An aluminium column 120 mm wide is bolted between two welded steel cheeks 123 mm apart. Welding and extruding both scatter, so the gap, nominally 1.5 mm a side, has to be filled when the column is fitted.

It is filled at two heights on each side. Low down, two M10 screws, 45 mm apart on a horizontal line, go through the cheek into a block 40 mm high. Further up, one M12 bolt crosses both cheeks and column. There the cheek is 73 mm wide, and the bolt stands 32 mm from its nearer edge; it ends 30 mm above the bolt and runs on far below it.

The column leans sideways on these places with up to 410 N at the bolt and 310 N at the screws, besides the clamping force. That makes 1,000 places a year.

Two different places need filling, but one shape can serve both, so the fitter handles a single part. It is a strip with round ends, 75 x 30 mm, with two holes 45 mm apart.

Low down it takes both M10 screws and lies within the block's 40 mm height. At the bolt it hangs from one hole, upright: it reaches 15 mm above the bolt and 60 mm below, well inside the cheek. Both holes are therefore 13 mm, the clearance for M12, and 8.5 mm of metal remains beside them.

It is laser cut from 1.5 mm S235 sheet, the nominal gap; the thickness is picked to suit each column. Steel keeps its thickness under the screws, where a plastic shim would creep. The edges are tumbled so that no burr holds the faces apart, and the shim is zinc plated against rust between steel and aluminium.

The part in build123d (millimetres):

```python
"""Mast shim. It takes both lock screws, or the hinge bolt."""

import math
from build123d import *

Z = Vector(0, 0, 1)
UP = (Align.CENTER, Align.CENTER, Align.MIN)
CLEAR = {3: 3.4, 4: 4.5, 5: 5.5, 6: 6.6, 8: 9, 10: 11, 12: 13}
MAST_X = 60
CHEEK_X = 61.5
LOCK_Y = (215, 260)
SHIM_W, SHIM_T = 30, CHEEK_X - MAST_X  # between mast and cheeks, picked to fill the gap


def aim(at, way, across=None):
    """The place at that point whose z axis points that way."""
    return Location(Plane(at, x_dir=across, z_dir=way))


def bore(spots, way, d, depth):
    """Cuts a round hole from each spot."""
    with Locations(*(aim(at, way) for at in spots)):
        Cylinder(d / 2, depth, align=UP, mode=Mode.SUBTRACT)


def through(spots, d):
    """Cuts holes through a flat piece that lies on z = 0."""
    bore([(*tuple(at)[:2], -1) for at in spots], Z, d, 120)


def link(a, b, width):
    """Adds a bar with round ends between two points of a sketch."""
    way = Vector(b) - Vector(a)
    with Locations(Vector(a) + way / 2):
        SlotCenterToCenter(way.length, width, rotation=math.degrees(math.atan2(way.Y, way.X)))


holes = [(y - LOCK_Y[0], 0) for y in LOCK_Y]
with BuildPart() as shim:
    with BuildSketch():
        link(*holes, SHIM_W)
    extrude(amount=SHIM_T)
    through(holes, CLEAR[12])

result = shim.part
```
